At the top of each electric leg this piece connects the push rod, which ends in an M52 × 2 thread 25 mm long, its 5 mm relief included, to a cardan yoke with a 146 mm round flange, eight M10 bolts on a 128 mm circle put in from the yoke's side, and a 53.7 mm pilot 3 mm high. It carries 19 kN in push and pull, and must lock at any angle on the rod, since that angle is set at assembly. When the leg is fully in, eight round nuts of 28 mm diameter on a 120 mm circle come to 28 mm below the yoke's face, and the flat gland they stand on to 52 mm, both 11 mm nearer still in a hard stop; 72 are wanted a year.

The nuts below decide the shape. In a hard stop they come to 17 mm from the yoke's face, so over their circle the flange may be no thicker than 16 mm. The rod's thread needs more depth than that. I put it in a hub 72 mm across and 14 mm deep, which drops inside the ring of nuts, whose inner edge is at 92 mm, and even in a hard stop ends 11 mm above the gland.

The piece is turned from C45: a 156 mm flange, an M52 × 2 thread 26 mm long, and a 54 mm recess 4 mm deep for the yoke's pilot. Twenty millimetres of full thread carry 19 kN at about 12 MPa in shear.

The eight M10 holes are tapped, because nuts behind the flange would hit those below. A radial M6 set screw in the hub bears on the rod's thread and locks the flange at whatever angle it was set.

CAD program (CadQuery, mm):

```python
"""Rod flange. z = 0 is the hub's lower end; the yoke's face lies at z = 30."""

import cadquery as cq

EDGE = 0.8
ROUND_PCD = 128
ROUND_PILOT_D = 54
ROD_THREAD = 52
ROD_HEAD = 25
ROD_FLANGE_D, ROD_FLANGE_T, ROD_HUB_D, ROD_HUB_H = 156, 16, 72, 14
FLANGE_SET_Z = 8.5

top = ROD_HUB_H + ROD_FLANGE_T
seat = ROD_HEAD + 1
seat_edge = 0.4  # the pilot's step is only 1 wide
hub_r, flange_r = ROD_HUB_D / 2, ROD_FLANGE_D / 2
thread_r, pilot_r = ROD_THREAD / 2, ROUND_PILOT_D / 2

# The half section (r, z), counter-clockwise, with its outer corners broken.
half_section = [
    (hub_r - EDGE, 0),
    (hub_r, EDGE),
    (hub_r, ROD_HUB_H),
    (flange_r - EDGE, ROD_HUB_H),
    (flange_r, ROD_HUB_H + EDGE),
    (flange_r, top - EDGE),
    (flange_r - EDGE, top),
    (pilot_r + EDGE, top),
    (pilot_r, top - EDGE),
    (pilot_r, seat),
    (thread_r + seat_edge, seat),
    (thread_r, seat - seat_edge),
    (thread_r, EDGE),
    (thread_r + EDGE, 0),
]

flange = cq.Workplane("XZ").polyline(half_section).close().revolve(360, (0, 0), (0, 1))

bolts = (
    cq.Workplane("XY")
    .polarArray(ROUND_PCD / 2, 22.5, 360, 8)
    .circle(10 / 2)
    .extrude(top + 1)
)

# set screw
set_screw = (
    cq.Workplane("YZ", origin=(0, 0, FLANGE_SET_Z))
    .circle(6 / 2)
    .extrude(ROD_FLANGE_D / 2)
)

result = flange.cut(bolts).cut(set_screw)
```
